The casing on our vacuum pump's left side holds 1.4 L of oil, takes the mist out of 41 m³/h of exhaust gas and returns the caught oil. Datum: the centre of four M8 studs on the vertical joint face; (back, up) in mm.

- Joint: studs at (±70.5, ±70); gas enters through a 76 × 108 opening round (−13.5, −7); sump oil leaves at (42.5, −70), caught oil at (−63.5, 2).
- Mist cartridge, 60 × 217, changed from the front behind a 96 × 114 cover with M6 screws 78 × 96 apart. Gas enters its 32 mm rear spigot.
- Caught oil: M5 jet under a 30 mm float, stopped by a 3 mm pin.
- Front: G3/4 sight glass, G3/8 drain. Top: G1/2 filler, M33 × 1.5 exhaust flange.
- M8 rubber foot, seated at −86.

Pressure 0.6 bar, oil 75 °C. Limits: 135 mm out from the joint, 8 kg. 3,000 a year.

Unfiltered and filtered gas need separate rooms, so a shelf and a bulkhead divide the casing. Gas enters the sump under the shelf, where large drops fall out. It passes under the bulkhead, rises behind it and enters the cartridge from the rear. Caught oil runs along the shelf to a well with float and jet, and a duct takes it to the joint.

The sump is about 87 × 315 mm inside, so 1.4 L stands 51 mm deep, level with the sight glass.

A356 aluminium keeps the 1.65 L of metal to 4.4 kg; iron would weigh nearly 12 kg. It is gravity die cast round a sand core, which the cartridge's mouth, the gas window and the top openings carry. Side walls are 5.5 mm: 0.6 bar over the sump's 99 mm high side gives about 0.06 × 99² / (2 × 5.5²) = 10 MPa.

Two ramped rails lift the cartridge into line with its socket, which has a 2 mm lead-in for the O-ring.

CAD program (FreeCAD, mm):

```python
"""Oil casing: x runs from its middle towards the joint, y back along the pump's shaft, z up; the brief's datum is at (57.1, 195.5, 0)."""

import math

import FreeCAD as App
import Part
from FreeCAD import Vector

DIE_DRAFT = 1.5
STOCK = 2.5
GASKET_GAP = 0.9
PITCH = {3: 0.5, 5: 0.8, 6: 1, 8: 1.25, 10: 1.5}
G38, G12, G34 = (16.662, 1.337), (20.955, 1.814), (26.441, 1.814)  # ISO 228 pipe threads: diameter, pitch
SOLE_Z = -86
FLANGE_X = -95
STUDS = [(y, z) for y in (125, 266) for z in (-70, 70)]
FOOT_TAPPED = 18
PORT = (-26, 166)
PLENUM_Y = 182
FEED_WAY, RETURN_WAY = [(238, -70), (238, 0)], [(132, 2), (132, 48), (146, 62), (PORT[1], 62)]  # oil ways
RETURN_D = 5
BOSS_D = 46
NIPPLE_THREAD = (33, 1.5)
RING_SEAT = 1.9
CASING_X, CASING_W, CASING_WALL, CASING_YS, CASING_ZS = -153, 98, 5.5, (12, 340), (-88, 111)
LEDGE_Z, LID_Y, INSIDE_Y, BOSS_Z = -5, 20, 26, 116
JOINT_X, JOINT_YS, JOINT_H = FLANGE_X - GASKET_GAP - CASING_X, (110, 282), 170
EXHAUST_Y, FILL_Y, SIGHT_Z, DRAIN_Z, SIGHT_SEAT, SEAT_Y, DIMPLE_AT, PIT_AT = 49, 310, -30, -78, 40, 13.5, (27, -65), (23, 55)
SHELF_ZS, BULKHEAD_YS, BAFFLE_Z, WINDOW_Z, WINDOW_SIZE = (16.5, 22), (266, 272), -10, -34, (64, 52)
FILTER_Z = 68
FILTER_YS = (45, 262)
FILTER_SPIGOT = 32
MOUTH_SIZE = (70, 64)
SUMP_WALL, SUMP_BOSS_H, DRAIN_BOSS = 7, 6, 26  # the sump's front wall, and the bosses behind it for sight glass and drain
SOCKET_LEAD, RAIL_X, RAIL_T, RAIL_Z, RAIL_YS = 2, 17, 5, 42.5, (34, 60, 250)  # two ramped rails lead the cartridge to its socket
CASING_FOOT_Y, FOOT_BOSS_D, FOOT_BOSS_Z, FOOT_SEAT = 170, 20, -60, 18
WELL_Z, WELL_D, DUCT_D = 14, 31.5, 10.2
JET_HEAD = 3
JET_NOSE = 1
FLOAT_H = 15
FLOAT_SKIRT = 3.6
FLOAT_LIFT = 1.6
FLOAT_Z = WELL_Z + JET_HEAD + JET_NOSE - FLOAT_SKIRT
FLOAT_PIN_D = 3
FLOAT_PIN_Z = FLOAT_Z + FLOAT_H + FLOAT_LIFT + FLOAT_PIN_D / 2
LID_Z = 54
LID_BOSS_H = 16
LID_SCREWS = [(x, z) for x in (-39, 39) for z in (-48, 48)]


def front(y):
    """Plane across the shaft that looks forward: sketches are in (x, z)."""
    return App.Placement(Vector(0, y, 0), App.Rotation(Vector(1, 0, 0), 90))


def level(z):
    return App.Placement(Vector(0, 0, z), App.Rotation())


def side(x):
    """Plane that looks to the right: sketches are in (y, z)."""
    return App.Placement(Vector(x, 0, 0), App.Rotation(Vector(1, 1, 1), 120))


def slope(angle):
    return math.tan(math.radians(angle))


def holes(plane, places, d, depth):
    """Holes into the plane; a negative depth goes along its normal."""
    direction = plane.Rotation.multVec(Vector(0, 0, -1 if depth > 0 else 1))
    return [Part.makeCylinder(d / 2, abs(depth), plane.multVec(Vector(u, v, 0)), direction) for u, v in places]


def tapped(plane, places, d, depth):
    """Blind threads, with the tap drill's hole two pitches deeper."""
    drill_depth = depth + 2 * PITCH[d] * (1 if depth > 0 else -1)
    return holes(plane, places, d, depth) + holes(plane, places, round(d - PITCH[d], 1), drill_depth)


def cut_box(xs, ys, zs):
    return Part.makeBox(xs[1] - xs[0], ys[1] - ys[0], zs[1] - zs[0], Vector(xs[0], ys[0], zs[0]))


def cut_all(shape, tools):
    for tool in tools:
        shape = shape.cut(tool)
    return shape.removeSplitter()


def fuse_all(shape, parts):
    for part in parts:
        shape = shape.fuse(part)
    return shape.removeSplitter()


def polygon(*points):
    points = [Vector(u, v, 0) for u, v in points]
    return Part.makePolygon(points + points[:1])


def rounded(corners):
    """A closed outline from corners (u, v, radius)."""
    points = [Vector(u, v, 0) for u, v, r in corners]
    bends = []
    for i, p in enumerate(points):
        r = corners[i][2]
        a = (points[i - 1] - p).normalize()
        b = (points[(i + 1) % len(points)] - p).normalize()
        half = a.getAngle(b) / 2
        reach = r / math.tan(half)
        middle = p + (a + b).normalize() * (r / math.sin(half) - r)
        bends.append((p + a * reach, middle, p + b * reach))
    edges = []
    for i, (start, middle, end) in enumerate(bends):
        edges.append(Part.LineSegment(bends[i - 1][2], start).toShape())
        if corners[i][2] > 0:
            edges.append(Part.Arc(start, middle, end).toShape())
    return Part.Wire(edges)


def slot(low, high, d):
    """An upright slot on the middle line, between the centres of its arcs."""
    r = d / 2
    a, b, c, e = Vector(r, high, 0), Vector(-r, high, 0), Vector(-r, low, 0), Vector(r, low, 0)
    return Part.Wire([
        Part.Arc(a, Vector(0, high + r, 0), b).toShape(),
        Part.LineSegment(b, c).toShape(),
        Part.Arc(c, Vector(0, low - r, 0), e).toShape(),
        Part.LineSegment(e, a).toShape(),
    ])


def prism(plane, outline, height):
    """An outline raised from the plane; a negative height goes behind the plane."""
    return Part.Face(outline).extrude(Vector(0, 0, height)).transformed(plane.toMatrix())


def tapered(plane, at, size, r, height, draft):
    """A rounded block with draft, narrowing as it leaves the plane; a negative height goes behind the plane."""

    def section(inset):
        w, h = size[0] / 2 - inset, size[1] / 2 - inset
        return rounded([(at[0] + i * w, at[1] + j * h, r - inset) for i, j in ((-1, -1), (1, -1), (1, 1), (-1, 1))])

    if draft == 0:
        return prism(plane, section(0), height)
    top = section(abs(height) * slope(draft)).translated(Vector(0, 0, height))
    return Part.makeLoft([section(0), top], True, True).transformed(plane.toMatrix())


def parted_block(width, ys, zs, r_low, r_top, r_end):
    """A block that is drafted to both sides of x = 0, with rounded long and upright edges."""
    w, lean = width / 2, width / 2 * slope(DIE_DRAFT)
    blocks = []
    for plane, (low, high), radii in ((front(400), zs, (r_low, r_top)), (level(-400), ys, (r_end, r_end))):
        outline = rounded([
            (-w, low + lean, radii[0]), (0, low, 0), (w, low + lean, radii[0]),
            (w, high - lean, radii[1]), (0, high, 0), (-w, high - lean, radii[1]),
        ])
        blocks.append(prism(plane, outline, 800))
    return blocks[0].common(blocks[1])


def casing_outside():
    body = parted_block(CASING_W, CASING_YS, CASING_ZS, 4, 10, 3)
    # stock on the cover's face
    lean = CASING_W * slope(DIE_DRAFT)
    outline = polygon((-CASING_W, 0), (CASING_W, 0), (CASING_W, LID_Y - STOCK + lean), (0, LID_Y - STOCK), (-CASING_W, LID_Y - STOCK + lean))
    body = body.cut(prism(level(0), outline, 150))
    boss_h = BOSS_Z + 2 - CASING_ZS[1] + 4
    body = fuse_all(body, [
        tapered(side(CASING_W / 2 - 1), (sum(JOINT_YS) / 2, 0), (JOINT_YS[1] - JOINT_YS[0] + 3, JOINT_H - 4), 10, JOINT_X + 2 - CASING_W / 2 + 1, 10),
        Part.makeCylinder(BOSS_D / 2, boss_h, Vector(0, EXHAUST_Y, CASING_ZS[1] - 4)),
        Part.makeCylinder(17, boss_h, Vector(0, FILL_Y, CASING_ZS[1] - 4)),
        Part.makeCylinder(14, 24, Vector(0, CASING_YS[0] + 0.5, DRAIN_Z), Vector(0, 1, 0)),
    ])
    return cut_all(body, [
        Part.makeCone(6.5, 5, 3, Vector(CASING_W / 2, *DIMPLE_AT), Vector(-1, 0, 0)),
        Part.makeCone(2.2, 1.5, 1.5, Vector(CASING_W / 2, *PIT_AT), Vector(-1, 0, 0)),
    ])


def casing_core(prints=0):
    """Sump, riser and filter room, with the openings that carry the core."""
    width, low, high, back = CASING_W - 2 * CASING_WALL, CASING_ZS[0] + CASING_WALL, CASING_ZS[1] - CASING_WALL, CASING_YS[1] - CASING_WALL
    core = fuse_all(parted_block(width, (INSIDE_Y, back), (low, high), 2, 5, 3.5), [
        parted_block(width, (CASING_YS[0] + SUMP_WALL, back), (low, LEDGE_Z - SUMP_WALL), 2, 2, 3.5),
    ])

    tools = [
        prism(front(CASING_YS[0]), slot(SIGHT_Z, LEDGE_Z, SIGHT_SEAT), -SUMP_WALL - SUMP_BOSS_H),
        prism(front(CASING_YS[0]), slot(low, DRAIN_Z, DRAIN_BOSS), -SUMP_WALL - SUMP_BOSS_H),
        cut_box((-60, 60), (0, BULKHEAD_YS[1]), SHELF_ZS),
        cut_box((-60, 60), BULKHEAD_YS, (BAFFLE_Z, 150)),
    ]
    tools += holes(front(FILTER_YS[1]), [(0, FILTER_Z)], BOSS_D, 12)
    tools += holes(level(SHELF_ZS[1]), [(0, EXHAUST_Y)], WELL_D + 16, SHELF_ZS[1] - WELL_Z + 6)
    tools += holes(level(FOOT_BOSS_Z), [(0, CASING_FOOT_Y)], FOOT_BOSS_D, FOOT_BOSS_Z - low)
    for x in (RAIL_X, -RAIL_X - RAIL_T):
        rail = polygon((RAIL_YS[0], SHELF_ZS[1]), (RAIL_YS[2], SHELF_ZS[1]), (RAIL_YS[2], RAIL_Z), (RAIL_YS[1], RAIL_Z))
        tools.append(prism(side(x), rail, RAIL_T))
    y, z = RETURN_WAY[0]
    tools.append(tapered(front(INSIDE_Y), (0, z + 6), (DUCT_D + 9, 30), 7, INSIDE_Y - y - 11, 0))
    tools.append(tapered(side(0), (y, z + 7), (RETURN_D + 8, 27), 5, 60, 0))
    for x, z in LID_SCREWS:
        tools.append(tapered(front(INSIDE_Y), (x * 1.1, LID_Z + z + 5), (23, 25), 6, -LID_BOSS_H, 0))
    for y, z in STUDS:
        tools.append(tapered(side(JOINT_X), (y, z * 1.05), (20, 28), 8, -23, 0))
    tools.append(tapered(front(CASING_YS[0]), (CASING_W / 2, DIMPLE_AT[1]), (17, 22), 4, -26, 0))
    core = cut_all(core, tools)

    openings = [
        tapered(front(INSIDE_Y + 3), (0, FILTER_Z), MOUTH_SIZE, 16, 14 + prints, 0),
        tapered(side(width / 2 - 2), (PLENUM_Y, WINDOW_Z), WINDOW_SIZE, 8, 19 + prints, 0),
        Part.makeCylinder(FILTER_SPIGOT / 2 - 3, 18, Vector(0, FILTER_YS[1] - 4, FILTER_Z), Vector(0, 1, 0)),
        Part.makeCylinder(WELL_D / 2 - 2, SHELF_ZS[1] - WELL_Z, Vector(0, EXHAUST_Y, WELL_Z + 2)),
    ]
    for y, r in ((EXHAUST_Y, 13), (FILL_Y, 7.5)):
        openings.append(Part.makeCylinder(r, 16 + prints, Vector(0, y, high - 2)))
    return fuse_all(core, openings)


y, z = RETURN_WAY[0]
casing = casing_outside().cut(casing_core())
tools = [
    cut_box((-99, 99), (0, LID_Y), (LEDGE_Z, 150)),
    cut_box((JOINT_X, 99), (0, 400), (-150, 150)),
    cut_box((-99, 99), (0, 400), (BOSS_Z, 150)),
]
# front: cover, return duct, cartridge seat, sight glass, drain
tools += tapped(front(LID_Y), [(x, LID_Z + z) for x, z in LID_SCREWS], 6, 14)
tools += holes(front(LID_Y), [(0, z)], DUCT_D, y + 3 - LID_Y)
tools += holes(front(LID_Y), [(0, z)], 12, 14)
tools += holes(front(LID_Y), [(0, FLOAT_PIN_Z)], FLOAT_PIN_D, INSIDE_Y - LID_Y)
tools += holes(front(FILTER_YS[1]), [(0, FILTER_Z)], FILTER_SPIGOT, 14)
# the socket leads the O-ring in
tools.append(Part.makeCone(FILTER_SPIGOT / 2 + SOCKET_LEAD, FILTER_SPIGOT / 2, SOCKET_LEAD, Vector(0, FILTER_YS[1], FILTER_Z), Vector(0, 1, 0)))
tools.append(prism(front(SEAT_Y), slot(SIGHT_Z, LEDGE_Z, SIGHT_SEAT), 5))
tools += holes(front(SEAT_Y), [(0, SIGHT_Z)], G34[0], INSIDE_Y + 2 - SEAT_Y)
tools += holes(front(SEAT_Y), [(0, SIGHT_Z)], G34[0] + 6, RING_SEAT)
tools += holes(front(CASING_YS[0]), [(0, DRAIN_Z)], G38[0], 17.5)
tools += holes(front(CASING_YS[0]), [(0, DRAIN_Z)], 15.25, 20)
# top: exhaust, float well, filler
tools += holes(level(BOSS_Z), [(0, EXHAUST_Y)], NIPPLE_THREAD[0], 13)
tools += holes(level(BOSS_Z), [(0, EXHAUST_Y)], NIPPLE_THREAD[0] + 6, RING_SEAT)
tools += holes(level(BOSS_Z), [(0, EXHAUST_Y)], WELL_D, BOSS_Z - WELL_Z)
tools += tapped(level(WELL_Z), [(0, EXHAUST_Y)], 5, WELL_Z - z - 1)
tools += holes(level(BOSS_Z), [(0, FILL_Y)], G12[0], 13)
tools += holes(level(BOSS_Z), [(0, FILL_Y)], G12[0] + 6, RING_SEAT)
# joint face: studs, oil feed and return
tools += tapped(side(JOINT_X), STUDS, 8, 14)
tools += holes(side(JOINT_X), [(y, z)], RETURN_D, JOINT_X)
tools += holes(side(JOINT_X), FEED_WAY[:1], 6, 16)
# foot
tools += holes(level(SOLE_Z), [(0, CASING_FOOT_Y)], FOOT_SEAT, 5)
tools += tapped(level(SOLE_Z), [(0, CASING_FOOT_Y)], 8, -FOOT_TAPPED)

result = cut_all(casing, tools)
Part.show(result)
```
